Inside a 296 mm tube, two upright frames face each other 462.5 mm apart. Design the shelf between them for 3.3 kg of electronics. Each frame has two M6 threads, 60 mm to either side of the tube's axis and 48 mm below it.

The shelf carries these units, length x width, with M4 threads in their feet 9 mm in from the edges: 170 x 124, 120 x 110, 110 x 56, 96 x 56 and 160 x 42 mm. A 120 x 76 mm circuit board stands on four standoffs. The units are up to 72 mm high, with plugs and leads above. A dome on the tube's floor rises to 63 mm below the axis, and the tube slides off over everything, dome included. The shelf then hangs from one frame alone and carries the other, 0.7 kg with its sockets. Until the tube is off, that far frame's plastic skids run on the tube's wall and let it drop 2 mm at most.

Flat sheet would sag once the tube is off. Folded down 28 mm along both sides, a 230 mm wide deck of 3 mm sheet has a second moment of about 32,500 mm⁴, against 520 flat: some 60 times as stiff, as far as the side flanges run. 5052 folds without cracking, and laser and press brake need no tooling.

The deck's top lies 27 mm below the axis. That leaves height for the tallest unit with its plugs and leads, while the side flanges end at 55 mm and the end tabs at 59, above the dome.

The tabs are 170 mm wide and take the M6 screws. The side flanges stop 12 mm short of each end, so the folds don't meet at the corners. There the load passes through some 30 mm of flat sheet, up the tab from its screws and along the deck, with a second moment of only 380 mm⁴. Units, shelf and far frame bend it with about 14 N m. That makes 55 MPa, against a yield of some 190, but tilts the shelf by 14,000 x 30 / (70,000 x 380) = 0.016, so its far end hangs some 7 mm low once the tube is off. The tube lifts it again by the skids as it slides on, and the tabs then clear the dome by at least 2 mm.

The two small units stand either side of the board at the front. The large ones follow in line, with the narrow pack beside the first. All holes are cut in the flat, and screws enter the feet from below.

CAD program (CadQuery, mm):

```python
"""Payload tray.

X counts in stations, millimetres aft of the vehicle's nose: the frames' faces are at 1218 and 1680.5.
Y lies across the tube, and Z is the height above its axis.
"""

import cadquery as cq

SEAMS = (300, 1150, 1750, 2300)  # middle of each joint ring
BAND = 20  # the strip of a ring that shows between two sections
SPIGOT = 50
RING_END = BAND / 2 + SPIGOT
FRAME_T = 8
FRAME_GAP = 1.5
TAB_SCREWS, TAB_SCREW, TAB_W = [(-60, -48), (60, -48)], (6, 10), 170
SHEET, BEND_R, TRAY_INSET = 3, 3, 12
DECK = -27
UNITS = {
    "Converter": (110, 56, 30, 4),
    "Sonar transceiver": (170, 124, 56, 4),
    "Payload computer": (120, 110, 72, 4),
    "Ethernet switch": (96, 56, 28, 4),
    "Reserve pack": (160, 42, 32, 4),
}
UNIT_INSET = 9
STOWED = {
    "Converter": (1300, 70),
    "Sonar transceiver": (1450, 0),
    "Payload computer": (1604, 0),
    "Ethernet switch": (1300, -70),
    "Reserve pack": (1460, 85),
}
BOARD_INSET = 5
STANDOFF_D = 4.2
BOARDS = {"Release board": (120, 76)}
BOARD_PLACES = {"Release board": (1300, 0)}
CLEAR = {3: 3.4, 4: 4.5, 5: 5.5, 6: 6.6, 8: 9}


def corners(length, width, inset):
    return [(a * (length / 2 - inset), b * (width / 2 - inset)) for a in (-1, 1) for b in (-1, 1)]


def deck_holes():
    """Station, offset and diameter of each hole in the tray's deck."""
    found = [(x + a, y + b, CLEAR[UNITS[name][3]]) for name, (x, y) in STOWED.items() for a, b in corners(*UNITS[name][:2], UNIT_INSET)]
    found += [(x + a, y + b, STANDOFF_D) for name, (x, y) in BOARD_PLACES.items() for a, b in corners(*BOARDS[name], BOARD_INSET)]  # clinched standoffs
    return found


def bent_section(plane, a, b, deck, edge):
    """A deck from a to b whose ends are bent toward the height edge."""
    r = BEND_R + SHEET
    return (
        plane.moveTo(a, edge)
        .lineTo(a, deck - r)
        .tangentArcPoint((a + r, deck), relative=False)
        .lineTo(b - r, deck)
        .tangentArcPoint((b, deck - r), relative=False)
        .lineTo(b, edge)
        .lineTo(b - SHEET, edge)
        .lineTo(b - SHEET, deck - r)
        .tangentArcPoint((b - r, deck - SHEET), relative=False)
        .lineTo(a + r, deck - SHEET)
        .tangentArcPoint((a + SHEET, deck - r), relative=False)
        .lineTo(a + SHEET, edge)
        .close()
    )


first, last = SEAMS[1] + RING_END + FRAME_T, SEAMS[2] - RING_END - FRAME_GAP - FRAME_T
width, deck, sides, tabs = 230, DECK, -55, -59

flanged = bent_section(cq.Workplane("YZ", origin=(first + TRAY_INSET, 0, 0)), -width / 2, width / 2, deck, sides).extrude(last - first - TRAY_INSET * 2)
tabbed = bent_section(cq.Workplane("XZ"), first, last, deck, tabs).extrude(TAB_W / 2, both=True)
folded = flanged.union(tabbed)

for x, y, d in deck_holes():
    folded = folded.copyWorkplane(cq.Workplane("XY", origin=(0, 0, deck))).pushPoints([(x, y)]).hole(d, SHEET)

# through both end tabs
folded = folded.copyWorkplane(cq.Workplane("YZ", origin=(last, 0, 0))).pushPoints(TAB_SCREWS).hole(CLEAR[TAB_SCREW[0]])

result = folded
```
